The ring magnets of a brushless motor are brittle. A cover round them has to keep any chip out of the air gap.

- Magnets: three rings, 36.54 mm outside, 2.74 mm thick, 60 mm long together, with eight poles round them.
- In front of the magnets comes a 1.5 mm lip of smaller diameter, then a flange of 37 mm. The cover must reach from that flange to the magnets' rear end.
- Stator bore: 38 mm. At least 0.4 mm a side must stay free when running.
- The magnets' field has to pass through the cover to the stator and must not be led round from pole to pole.
- Speed: 3,000 rpm.
- 3,000 a year.

Only 0.73 mm a side lies between magnets and stator, and the cover has to share it with the running gap. A wall of 0.2 mm, with 0.03 mm for the bond, leaves 0.5 mm free. The outside is then 37 mm, flush with the flange.

That wall is strong enough even if a ring cracks. At 3,000 rpm the loose magnet would press outward with 7,500 x 0.00274 x 0.0169 x 314² = 34 kPa. On a radius of 18.4 mm that is about 3 MPa of hoop stress.

Stainless 304 is hardly magnetic, so the field goes through it; plain steel would short neighbouring poles.

The sleeve is 61.5 mm long: 60 mm of magnets and the 1.5 mm lip. It is cut from thin drawn tube with a 36.6 mm bore, so no forming tool is needed. So thin a tube is too limp to tumble, so its edges are brushed.

CAD program (OpenSCAD, mm):

```openscad
// C rotor sleeve.

$fn = 96;

SLEEVE_WALL = 0.2;

bore = 38;
rings = 3;

AIR_GAP = 0.5;
MAGNET_RING_L = 20;
CORE_LIP = 1.5;

rotor = bore - 2 * AIR_GAP;
sleeve_length = rings * MAGNET_RING_L + CORE_LIP;
eps = 0.01;

module tube(outside, inside, length) {
    difference() {
        cylinder(d = outside, h = length);
        translate([0, 0, -eps])
            cylinder(d = inside, h = length + 2 * eps);
    }
}

tube(rotor, rotor - 2 * SLEEVE_WALL, sleeve_length);
```
